Users set speed and time on our centrifuge with one knob, often in gloves. Please design it.

It goes on an encoder shaft 6 mm in diameter, with a flat that leaves 4.5 mm across for the last 10 mm. Measure from the shaft's end. The curved front panel below comes no nearer than 9.5 mm down from there, within 14 mm of the axis, and the knob must not rub on it.

The encoder has 20 clicks a turn and takes 10 N mm to pass each one. The knob must not slip or work loose on the shaft, yet it has to pull off by hand so that the panel can be taken apart. It gets wiped with water or 70% ethanol, in rooms from 2 to 40 °C. We need 2,000 a year.

A 27 mm knob needs only 10 / 13.5 = 0.7 N at its rim to pass a click, which is easy in gloves. It is injection moulded in ABS, as a hollow cap with a hub, so that its top is only 2.5 mm thick and doesn't sink.

The hub's D-shaped bore turns with the shaft's flat. It narrows from about 6.04 mm at the mouth to 5.91 mm at its end, so it starts easily and then grips the 6 mm shaft. A slit 1.2 mm wide lets the hub spread as it is pushed on. A bought spring ring round the 9.3 mm hub closes it again and keeps the grip if the plastic relaxes.

The skirt ends 8.5 mm below the shaft's end, which leaves at least 1 mm over the panel. It hides the hub and ring. The outside tapers from 27 to 26 mm toward the top, so the knob leaves its mould.

The model, in CadQuery:

```python
"""Knob. Pressed onto the encoder's 6 mm D shaft, which ends at the origin; a spring ring keeps the slit hub tight."""

import math

import cadquery as cq

KNOB_D = 27


def turned(*corners):
    """A section (r, z) revolved about z."""
    return cq.Workplane("XZ").polyline(corners).close().revolve(360, (0, 0, 0), (0, 1, 0))


def rim(radius):
    """A filter for the circular edges of one radius."""
    return lambda e: e.geomType() == "CIRCLE" and abs(e.radius() - radius) < 1e-3


r, skirt = KNOB_D / 2, -8.5
knob = (
    turned((0, 2.5), (r - 0.5, 2.5), (r, skirt), (r - 1.8, skirt), (r - 2.3, 0), (4.72, 0), (4.64, -7), (0, -7))
    .edges(">Z").fillet(1.5)
    .edges().filter(rim(r - 2.3)).fillet(1)
    .edges().filter(rim(4.72)).fillet(0.5)
)

# D bore, widening towards its mouth
draft = 7 * math.tan(math.radians(0.55))
bore = turned((0, 0), (2.955, 0), (2.955 + draft, -7), (0, -7)).intersect(
    cq.Workplane("YZ")
    .polyline([(-4, 0), (1.455, 0), (1.455 + draft, -7), (-4, -7)])
    .close()
    .extrude(4, both=True)
)

# Slit across the hub, also widening downwards
top, bottom = -1.5, -1.5 + skirt
half = 1.2 / 2
half_bottom = half - skirt * math.tan(math.radians(1))
slit = (
    cq.Workplane("YZ")
    .polyline([(-half, top), (half, top), (half_bottom, bottom), (-half_bottom, bottom)])
    .close()
    .extrude(11 / 2, both=True)
)

result = knob.cut(bore).cut(slit)
```
